Design the upright shaft that turns a conveyor's chain sprocket from a coupling below.

- Datum: the top of the base plate, heights positive upward.
- Sprocket: 20 mm bore, hub from 4 to 26 mm, 6 mm key. An end cap with an M6 screw holds it down.
- Two bearings, 20 x 42 x 12 mm, with a 6 mm spacer between them, fill 0 to -30 mm. An M20 x 1 locknut, 7.7 mm high, clamps them from below.
- The housing closes to a 26 mm bore between 1 and 3 mm; the gap there should keep dirt off the upper bearing.
- Coupling: 16 mm bore, 5 mm key, hub from -39.5 to -59.5 mm.
- Torque 13 N m at work, 30 N m at most. The chain then pulls 920 N sideways at 17 mm.
- Indoors, starting and stopping at every step. 60 a year.

Everything on this shaft is stacked from one shoulder. A 25 mm collar between 0 and 4 mm carries the sprocket on top and stops the bearings below. It also leaves 0.5 mm all round in the housing's 26 mm bore, which makes a labyrinth.

The shaft is C45, turned from bar, with the bearing seat ground 0.01 mm over 20 mm for a light press fit. The sprocket seat is 0.03 mm under, so the sprocket slides on. The top ends 0.5 mm below the hub, so the cap presses on the hub and not on the shaft.

The worst bending is at the upper bearing: 920 N x 23 mm = 21 N m, or 27 MPa in 20 mm. The worst torsion is in the 16 mm stub, where the keyway leaves a 13 mm core: 30 N m gives 70 MPa. C45 takes both easily.

A relief groove of 18.4 mm parts the ground seat from the thread.

The part in build123d (millimetres):

```python
"""Drive shaft."""

from build123d import *

CHAIN_Z = 17  # heights in the conveyor count from the top of the base plate
THREAD_PITCH = {4: 0.7, 5: 0.8, 6: 1, 8: 1.25, 12: 1.75}
LEAD_IN = 0.5
HUB_UP = 9
HUB_DOWN = 13
SHAFT_D = 20
SLIP, PRESS = 0.03, 0.01
COLLAR_D = 25
HUB_Z = CHAIN_Z - HUB_DOWN
SHAFT_TOP, CAP_THREAD = CHAIN_Z + HUB_UP - 0.5, 12
THREAD_RELIEF_D, THREAD_RELIEF_W, THREAD_TOP, THREAD_END, THREAD_CHAMFER = 18.4, 2, -31.5, -39.5, 0.8  # M20 x 1
STUB_D, STUB_END = 16, -59
HUB_KEY = (6, 18, 3.5, 2.8)  # DIN 6885: width, length, depth in the shaft, depth in the hub
HUB_KEY_Z = (HUB_Z + SHAFT_TOP) / 2
STUB_KEY, STUB_KEY_Z = (5, 14, 3, 2.3), -49.5
DOWN = (Align.CENTER, Align.CENTER, Align.MAX)


def core_depth(d, depth):
    """How deep the tap drill goes under a thread of that depth."""
    return depth + 2.5 * THREAD_PITCH[d]


def tapped_hole(d, depth):
    """A blind tapped hole, from z = 0 downward."""
    with BuildPart(mode=Mode.PRIVATE) as hole:
        Cylinder(d / 2, depth, align=DOWN)
        Cylinder((d - THREAD_PITCH[d]) / 2, core_depth(d, depth), align=DOWN)
    return hole.part


def section(*points):
    """An outline of (radius, z) points to revolve about Z."""
    with BuildSketch(Plane.XZ, mode=Mode.PRIVATE) as outline:
        with BuildLine():
            Polyline(*points, close=True)
        make_face()
    return outline.sketch


def key_seat(key, shaft_d, z):
    """The outline of a keyway, on its floor, open toward +X."""
    with BuildSketch(Plane.YZ.offset(shaft_d / 2 - key[2]), mode=Mode.PRIVATE) as outline:
        with Locations((0, z)):
            SlotOverall(key[1], key[0], rotation=90)
    return outline.sketch


def shaft_outline():
    """The shaft's outline above the stub, from the top down: sprocket seat, collar, bearing seat, relief and thread M20 x 1."""
    hub, seat, thread, relief = (SHAFT_D - SLIP) / 2, (SHAFT_D + PRESS) / 2, SHAFT_D / 2, THREAD_RELIEF_D / 2
    seat_end = THREAD_TOP + THREAD_RELIEF_W
    return [(0, SHAFT_TOP), (hub - LEAD_IN, SHAFT_TOP), (hub, SHAFT_TOP - LEAD_IN), (hub, HUB_Z), (COLLAR_D / 2, HUB_Z),
            (COLLAR_D / 2, 0), (seat, 0), (seat, seat_end), (relief, seat_end), (relief, THREAD_TOP), (thread, THREAD_TOP),
            (thread, THREAD_END + THREAD_CHAMFER), (thread - THREAD_CHAMFER, THREAD_END)]


stub, hole = (STUB_D - SLIP) / 2, tapped_hole(6, CAP_THREAD)
with BuildPart() as part:
    revolve(section(*shaft_outline(), (stub, THREAD_END), (stub, STUB_END + LEAD_IN), (stub - LEAD_IN, STUB_END), (0, STUB_END)), Axis.Z)
    extrude(key_seat(HUB_KEY, SHAFT_D, HUB_KEY_Z), HUB_KEY[0], mode=Mode.SUBTRACT)
    extrude(key_seat(STUB_KEY, STUB_D, STUB_KEY_Z), STUB_KEY[0], mode=Mode.SUBTRACT)
    with Locations((0, 0, SHAFT_TOP)):
        add(hole, mode=Mode.SUBTRACT)

result = part.part
```
